A strapped-on battery must not slide on a drone's metal top plate or rest on its screws. Design what goes between them.

Measured from the craft's centre, with y forward, the plate is 34 to 44 mm wide from y = 26 to −26, and 30 to 34 mm wide ahead of that and behind it to −74. A window on the centreline begins at y = 36. Button heads 5.7 mm across and 1.65 mm high stand at x = ±12.25, y = 30, −30 and −70.5. The plate has a kite-shaped window on the centreline from y = −18 to −41, and three pairs of side windows between y = 26 and −63. A notch for the battery leads cuts into its tail.

The battery weighs up to 0.9 kg and presses with 65 N. Expect sun, dust and damp grass. We build 20,000 craft a year.

The pad must grip and stand higher than the screws. EPDM does the first and bears sun and damp. A 2 mm sheet puts the battery 0.35 mm above the 1.65 mm heads, before the grip pattern is counted.

The outline steps round the screw heads instead of covering them, so the screws can be undone with the pad in place. It repeats the plate's windows, because rubber over a window would have nothing behind it to stick to.

The top carries small square studs, 1.1 mm wide and 0.3 mm high, set diagonally at 1.8 mm pitch. Studs too near an edge are left out, so none is cut in half. The pad is pressed in a simple two-part mould: the pattern is sunk in one half, and the other is plain and leaves a flat back for adhesive.

The model, in CadQuery:

```python
"""Battery pad."""

import math
import cadquery as cq

PAD_T = 2
TOP_WAIST = [(19.8, 21, 8), (19.8, 12, 10), (19, 8, 10), (19, -8, 8), (22.3, -15, 6), (21.5, -20.5, 6)]
PAD_HALF = [(0, 35, 4), (6, 31, 6), (9, 26, 3), (17, 26, 4), *TOP_WAIST, (17.3, -25.7, 2), (11, -26.2, 2), (7.5, -30, 2.5), (15.2, -36.5, 2),
            (15.2, -66.5, 1.5), (9.5, -66.5, 2), (6, -71.5, 0.8), (3.5, -66.8, 3.5)]
KITE_WINDOW = [(0, -17.8, 1.5), (5, -24.5, 3), (3.3, -35, 6), (0, -41.5, 1.2)]
SIDE_WINDOWS = [[(4.2, 26.5, 1), (11.3, 21, 1.5), (10.5, 16.5, 3), (4.2, 7.5, 1)],
                [(12.7, 11, 1), (12.7, -8, 3), (16.7, -15.5, 1.5), (11.5, -22, 1.5), (4.3, -13, 2), (4.3, 0.5, 2)],
                [(9.5, -35, 1), (9.5, -63, 1.5), (6, -63, 1.5), (4.2, -59, 2), (4.2, -46, 4)]]
STUD, STUD_PITCH, STUD_H = 1.1, 1.8, 0.3  # the pad's diamond grip


def outline(corners):
    """The closed wire round corners (x, y, radius), made of lines and tangent arcs."""
    points, turns = [cq.Vector(x, y) for x, y, _ in corners], []
    for k, (point, (_, _, radius)) in enumerate(zip(points, corners)):
        back, on = (points[k - 1] - point).normalized(), (points[(k + 1) % len(points)] - point).normalized()
        half = back.getAngle(on) / 2
        run = radius / math.tan(half)
        crown = point + (back + on).normalized() * (radius / math.sin(half) - radius)
        turns.append((point + back * run, crown, point + on * run))
    path = cq.Workplane("XY").moveTo(turns[-1][2].x, turns[-1][2].y)
    for start, crown, end in turns:
        path = path.lineTo(start.x, start.y).threePointArc(crown, end)
    return path.close().val()


def mirrored(corners):
    return [(-x, *rest) for x, *rest in corners[::-1]]


def both_sides(half):
    return half + mirrored([c for c in half if c[0]])


def pad_windows():
    return [outline(both_sides(KITE_WINDOW)), *(outline(c) for window in SIDE_WINDOWS for c in (window, mirrored(window)))]


def make_battery_pad():
    pad = cq.Workplane("XY").add([outline(both_sides(PAD_HALF)), *pad_windows()]).toPending().extrude(PAD_T)

    body, rim = pad.solids().val(), cq.Compound.makeCompound(pad.edges("<Z").vals())
    step = STUD_PITCH / math.sqrt(2)
    grid = [(i * step, j * step) for i in range(20) for j in range(-60, 30) if (i + j) % 2 == 0]
    right = [(x, y) for x, y in grid
             if body.isInside(cq.Vector(x, y, PAD_T / 2)) and cq.Vertex.makeVertex(x, y, 0).distance(rim) > 0.75 * STUD]
    studs = (
        cq.Workplane("XY", origin=(0, 0, PAD_T))
        .pushPoints(both_sides(right))
        .polygon(4, STUD * math.sqrt(2))
        .extrude(STUD_H)
    )
    return pad.union(studs, clean=False)


result = make_battery_pad()
```
